Design the lower body of a keyboard switch. Heights are from the pin tips, x right, y rear.

- Plate: 14.0 mm square hole, z 6.5 to 8.0. The body enters and releases from above.
- Board: top at z 3.0, 4.0 mm hole on the axis.
- Terminals, 0.8 mm wide: 0.3 thick at (-3.81, 2.54), 0.25 thick at (2.54, 5.08), 0.1 of it a bead on the front. In the body's floor they widen to 1.0 mm, with barbs 1.2 mm across. Their blades stand at y 3.2 (0.3 thick, 3.6 wide) and y 5.08 (0.15 thick, 9.2 wide). A spring arm on the rear blade, 1.5 wide, swings in front of it at x 0.
- Plunger: travels 4.0 mm down. Rails 8.5 across and 2.2 wide, feet at z 8.3; 1.86 mm pole, tip at z 5.4. Its body is 7.1 wide. Its side walls, 0.85 thick, run from y -2.8 to 3.7, with undersides at z 9.4. The block between them runs from y -2.8 to 2.8, with its underside at z 10.85 and a 4.2 mm spring seat up to z 13.2.
- Spring: 3.5 mm inside, foot at z 4.3.
- Cover: sits at z 8.9, with a 10.0 × 3.8 mm pocket up to z 13.3. Its side latches have inner faces at x ±5.9 and 2.0 mm windows at y ±2.35, sills at z 6.53.
- Light passes at y -5.08.

Loads: 60 N down, 20 N up. Indoor air, dry or damp. 20 million a year.

The body must locate everything and still flex at the plate, so I mould it in PA6, which is tough.

- **Plate:** the body is 13.9 mm square, with corner tabs on top. Front and rear hooks reach 0.2 mm under the plate. Each sits on a 0.5 mm wall with a 10.4 mm well behind it. The arch below leaves a bridge of 5.5 mm that does most of the bending, so the strain is about 12 × 0.5 × 0.2 / 5.5² = 4 %. Dry PA6 only just bears that once, moist PA6 about 6 %, so the bodies must take up moisture before they are clipped in. A tab above the plate squeezes it free.
- **Plunger:** two channels, 8.7 across and 2.4 wide, leave 0.1 mm around the rails and rise into the cover's pocket, to z 12.2. The floor at z 4.3 stops them after 4.0 mm.
- **Spring and pole:** a 3.3 mm tube centres the spring. Its bore runs down into the 3.85 mm post and ends at z 1.1, 0.3 below the pole's lowest point.
- **Blades:** staggered ribs grip each with 0.1 mm of interference. Funnelled slots lead the terminals in.
- **Cover:** four ramped catches enter the windows by 0.35 mm. Their undersides slope, to draw the cover down as the nylon swells.

CAD program (CadQuery, mm):

```python
"""Bottom housing."""

from math import radians, tan
import cadquery as cq

DRAFT, CORNER_R = 0.6, 0.3
TIGHT = 0.1  # interference of the leaves between their ribs
LEAD, LEAD_ANGLE = 0.25, 25  # lead-ins that find each other as the cover is closed
BOARD_Z, UNDER_Z, FLOOR_Z = 3.0, 3.35, 4.3
PLATE_Z = BOARD_Z + 5.0  # top of the keyboard plate
HOOK_Z = PLATE_Z - 1.5  # underside of a 1.5 mm plate
SEAM_Z = 8.9
BODY, BODY_R, BODY_TAPER = 13.9, 0.7, 8  # for the 14 x 14 plate opening
FLANGE, FLANGE_W, FLANGE_R, FLANGE_GAP, EAR_R = 15.6, 15.2, 1.2, 12.2, 0.45
RECESS_W, RECESS_X, RECESS_LOW_X = 11.0, 5.8, 5.7
CATCH_Y, CATCH_W, CATCH_X, CATCH_Z, CATCH_LAND, CATCH_H = 2.35, 1.7, 6.25, 6.65, 0.4, 2.0
CATCH_DRAW = 0.16  # the latches just meet a sloping underside, which draws the cover down as the nylon swells
TUB_W, TUB_FRONT, TUB_REAR = 9.7, -3.15, 5.25  # clear of the stem and its gate mark
WALL_W, WALL_T = 7.0, 0.6  # behind the moving leaf
WELL_W, WELL_Y = 10.4, 3.8  # front and rear alike
LAMP_HOLE, LAMP_HOLE_Y = (8.4, 2.1), -4.95
BRIDGE_W, BRIDGE_T, BRIDGE_LOW_Z, BRIDGE_TOP_Z = 5.2, 0.5, 5.25, 7.25
ARCH_W, ARCH_Y = 5.5, 5.95
TONGUE_W, TAB_Y, TAB_Z, TAB_H, TONGUE_Z = 2.1, 7.7, 8.05, 0.5, 8.75
TONGUE_ROOT_Y, TONGUE_TOP_Y = 6.3, 6.7  # its back: stiff at the root, with room to swing at the top
HOOK_W, HOOK_LAND = 4.0, 0.1
HOOK_Y, HOOK_DROP = 7.2, 0.15  # 0.2 under the plate, on a 30 degree shoulder that takes up its thickness
RELIEF_W, RELIEF_Y, RELIEF_H = 4.7, -2.0, 0.35
FOOT_D, FOOT_X, FOOT_Y = 1.0, 4.75, 5.95
POST_D, POST_Z, POST_TIP_D, POST_LEAD = 3.85, 0.25, 2.7, 0.9  # for the 4 mm board hole
TUBE_D, TUBE_Z, BORE_D, BORE_Z = 3.3, 8.5, 2.05, 1.1
GUIDE_IN, GUIDE_OUT, GUIDE_W, GUIDE_Z = 3.7, 5.0, 3.8, 12.2
CHANNEL_SPAN, CHANNEL_W = 8.7, 2.4
HOLDER_W, HOLDER_T, HOLDER_H = 0.7, 0.6, 2.2  # crush ribs that hold the fixed leaf, clear of the spring arm
KEEPER, KEEPER_X, KEEPER_H, BACKING_X = 1.5, 3.95, 2.9, 1.55  # the keepers spring the moving leaf against its backing ribs
SEAT_LEAD, FUNNEL, SLOT_PLAY = 0.15, 0.25, 0.1  # lead-ins and room for leaves and pins
FIXED_PIN, MOVING_PIN = (-3.81, 2.54), (2.54, 5.08)
BEAD_H = 0.1
SHANK_W = 1.0
FIXED_T = 0.3
FIXED_Y = 3.2
FIXED_W = 3.6
LEAF_T = 0.15


def level(z, x=0, y=0):
    return cq.Workplane("XY", origin=(x, y, z))


def section(z, width, height, x=0, y=0, corner=0):
    """A rectangle centred on a point, with rounded corners if wanted."""
    sketch = cq.Sketch().rect(width, height)
    if corner:
        sketch = sketch.vertices().fillet(corner).reset()
    return sketch.moved(cq.Location((x, y, z)))


def lean(height):
    """What a drafted face gains over a height."""
    return height * tan(radians(DRAFT))


def flank(z):
    """From the middle to the outside of the body."""
    return BODY / 2 - max(HOOK_Z - z, 0) * tan(radians(BODY_TAPER))


def base_wells():
    """A well behind each plate clip leaves it a thin wall that springs from corner to corner."""
    sections = []
    for z in (FLOOR_Z, HOOK_Z, SEAM_Z):
        draft = lean(SEAM_Z - z)
        depth = flank(z) - BRIDGE_T - WELL_Y - 2 * draft
        sections.append(section(z, WELL_W - 2 * draft, depth, y=WELL_Y + draft + depth / 2, corner=CORNER_R))
    return cq.Workplane().placeSketch(*sections).loft(ruled=True).mirror("XZ", union=True)


# Body and flange
waist = section(HOOK_Z, BODY, BODY, corner=BODY_R)
base = cq.Workplane().placeSketch(waist).extrude(PLATE_Z - HOOK_Z)
base = base.union(cq.Workplane().placeSketch(waist).extrude(UNDER_Z - HOOK_Z, taper=BODY_TAPER))
flange_t = SEAM_Z - PLATE_Z
flange = (
    cq.Workplane()
    .placeSketch(section(PLATE_Z, FLANGE_W, FLANGE, corner=FLANGE_R))
    .extrude(flange_t)
    .cut(level(PLATE_Z).rect(BRIDGE_W, FLANGE).extrude(flange_t))
    .cut(level(PLATE_Z).rect(FLANGE, FLANGE_GAP).extrude(flange_t))
    .edges("|Z")
    .edges(cq.selectors.BoxSelector((-FLANGE, -FLANGE_GAP / 2 - 0.1, 0), (FLANGE, FLANGE_GAP / 2 + 0.1, SEAM_Z)))
    .fillet(EAR_R)
    .union(level(PLATE_Z).rect(BODY, BODY).extrude(flange_t))
)
base = base.union(flange)

# Side recesses for the latches, with two ramped catches each
recess = (
    cq.Workplane()
    .placeSketch(*[
        section(z, FLANGE, RECESS_W + 2 * lean(SEAM_Z - z), x=x + FLANGE / 2)
        for z, x in ((UNDER_Z, RECESS_LOW_X), (HOOK_Z, RECESS_X), (SEAM_Z, RECESS_X))
    ])
    .loft(ruled=True)
)
base = base.cut(recess).cut(recess.mirror("YZ"))
catches = (
    cq.Workplane("XZ", origin=(0, CATCH_Y, 0))
    .polyline([(RECESS_X, CATCH_Z - CATCH_DRAW), (CATCH_X, CATCH_Z), (CATCH_X, CATCH_Z + CATCH_LAND),
               (RECESS_X, CATCH_Z + CATCH_H)])
    .close()
    .extrude(CATCH_W / 2, both=True)
    .mirror("XZ", union=True)
    .mirror("YZ", union=True)
)
base = base.union(catches)

# Tub, wells, and the lamp's hole and relief under the floor
tub = section(FLOOR_Z, TUB_W, TUB_REAR - TUB_FRONT, y=(TUB_FRONT + TUB_REAR) / 2, corner=CORNER_R)
base = base.cut(cq.Workplane().placeSketch(tub).extrude(SEAM_Z - FLOOR_Z, taper=-DRAFT))
base = base.cut(base_wells())
lamp_hole = section(UNDER_Z, *LAMP_HOLE, y=LAMP_HOLE_Y, corner=CORNER_R)
base = base.cut(cq.Workplane().placeSketch(lamp_hole).extrude(FLOOR_Z - UNDER_Z))
base = base.cut(
    level(UNDER_Z, y=-BODY / 2).box(RELIEF_W, RELIEF_Y + BODY / 2, RELIEF_H, centered=(True, False, False))
)

# Plate clips: a bridge over an arch carries hook and tongue; 8 N on the tab draws the hook clear of the plate
for width, low, high in ((ARCH_W, UNDER_Z, BRIDGE_LOW_Z), (BRIDGE_W, BRIDGE_TOP_Z, SEAM_Z)):
    opening = level(low, y=ARCH_Y).box(width, FLANGE, high - low, centered=(True, False, False))
    base = base.cut(opening).cut(opening.mirror("XZ"))
toe = flank(BRIDGE_LOW_Z)
tongue = (
    cq.Workplane("YZ")
    .polyline([(toe - BRIDGE_T, BRIDGE_LOW_Z), (toe, BRIDGE_LOW_Z), (BODY / 2, HOOK_Z), (BODY / 2, TAB_Z), (TAB_Y, TAB_Z),
               (TAB_Y, TAB_Z + TAB_H), (TONGUE_TOP_Y, TONGUE_Z), (TONGUE_ROOT_Y, BRIDGE_TOP_Z)])
    .close()
    .extrude(TONGUE_W / 2, both=True)
)
# The hook stands furthest out under the tongue, where the bridge gives most
heel = HOOK_Z + HOOK_DROP * (BODY / 2 - toe) / (HOOK_Y - BODY / 2)
hook = (
    cq.Workplane("XZ", origin=(0, toe, (BRIDGE_LOW_Z + heel) / 2))
    .rect(HOOK_W, heel - BRIDGE_LOW_Z)
    .workplane(offset=toe - HOOK_Y, origin=(0, toe, HOOK_Z - HOOK_DROP - HOOK_LAND / 2))
    .rect(TONGUE_W, HOOK_LAND)
    .loft(ruled=True)
)
clip = tongue.union(hook)
base = base.union(clip).union(clip.mirror("XZ"))

# Guide channels with flared mouths
guides = (
    cq.Sketch()
    .rect(2 * GUIDE_OUT, GUIDE_W)
    .rect(2 * GUIDE_IN, GUIDE_W, mode="s")
    .rect(CHANNEL_SPAN, CHANNEL_W, mode="s")
)
base = base.union(level(FLOOR_Z).placeSketch(guides).extrude(GUIDE_Z - FLOOR_Z, taper=DRAFT))
base = base.cut(
    level(GUIDE_Z).rect(CHANNEL_SPAN + 2 * LEAD, CHANNEL_W + 2 * LEAD).extrude(-3 * LEAD, taper=LEAD_ANGLE)
)

# Post, spring tube and the blind bore for the pole; feet
post = (
    cq.Workplane("XZ")
    .polyline([(0, POST_Z), (POST_TIP_D / 2, POST_Z), (POST_D / 2, POST_Z + POST_LEAD), (POST_D / 2, FLOOR_Z),
               (TUBE_D / 2, FLOOR_Z), (TUBE_D / 2 - lean(TUBE_Z - FLOOR_Z), TUBE_Z), (0, TUBE_Z)])
    .close()
    .revolve(360, (0, 0, 0), (0, 1, 0))
    .faces(">Z")
    .edges()
    .chamfer(LEAD)
)
base = base.union(post)
base = base.cut(level(BORE_Z).circle(BORE_D / 2).extrude(TUBE_Z - BORE_Z, taper=-DRAFT))
base = base.union(
    level(BOARD_Z).rarray(2 * FOOT_X, 2 * FOOT_Y, 2, 2).circle(FOOT_D / 2).extrude(UNDER_Z - BOARD_Z)
)

# Funnelled holes take the pins; the rear wall leads the moving leaf down into its hole
for (x, y), thickness in ((FIXED_PIN, FIXED_T), ((MOVING_PIN[0], MOVING_PIN[1] - BEAD_H / 2), LEAF_T + BEAD_H)):
    pin_hole = (
        level(UNDER_Z, x, y)
        .rect(SHANK_W, thickness + SLOT_PLAY)
        .workplane(offset=FLOOR_Z - UNDER_Z)
        .rect(SHANK_W, thickness + SLOT_PLAY + 2 * FUNNEL)
        .loft(ruled=True)
    )
    base = base.cut(pin_hole)
wall = (
    level(UNDER_Z, y=TUB_REAR + WALL_T / 2)
    .rect(WALL_W, WALL_T)
    .extrude(SEAM_Z - UNDER_Z, taper=DRAFT)
    .faces(">Z")
    .edges("<Y")
    .chamfer(SEAT_LEAD)
)
base = base.union(wall)

# Staggered ribs clamp the leaves; the spring arm swings between the two behind the fixed leaf
holder_x = (FIXED_W - HOLDER_W) / 2
holder_y = (FIXED_T - TIGHT + HOLDER_T) / 2
seats = (
    level(FLOOR_Z)
    .pushPoints([(-holder_x, FIXED_Y + holder_y), (holder_x, FIXED_Y + holder_y)])
    .rect(HOLDER_W, HOLDER_T)
    .pushPoints([(0, FIXED_Y - holder_y)])
    .rect(2 * HOLDER_W, HOLDER_T)
    .extrude(HOLDER_H)
    .faces(">Z")
    .edges()
    .chamfer(SEAT_LEAD)
)
base = base.union(seats)
keeper_w = WELL_W / 2 + SEAT_LEAD - KEEPER_X
keeper_x = KEEPER_X + keeper_w / 2
keeper_y = MOVING_PIN[1] - LEAF_T / 2 + TIGHT - KEEPER / 2
backing_y = MOVING_PIN[1] + LEAF_T / 2 + HOLDER_T / 2
seats = (
    level(FLOOR_Z)
    .pushPoints([(-keeper_x, keeper_y), (keeper_x, keeper_y)])
    .rect(keeper_w, KEEPER)
    .pushPoints([(-BACKING_X, backing_y), (BACKING_X, backing_y)])
    .rect(HOLDER_W, HOLDER_T)
    .extrude(KEEPER_H)
    .faces(">Z")
    .edges()
    .chamfer(SEAT_LEAD)
)
base = base.union(seats)

result = base
```
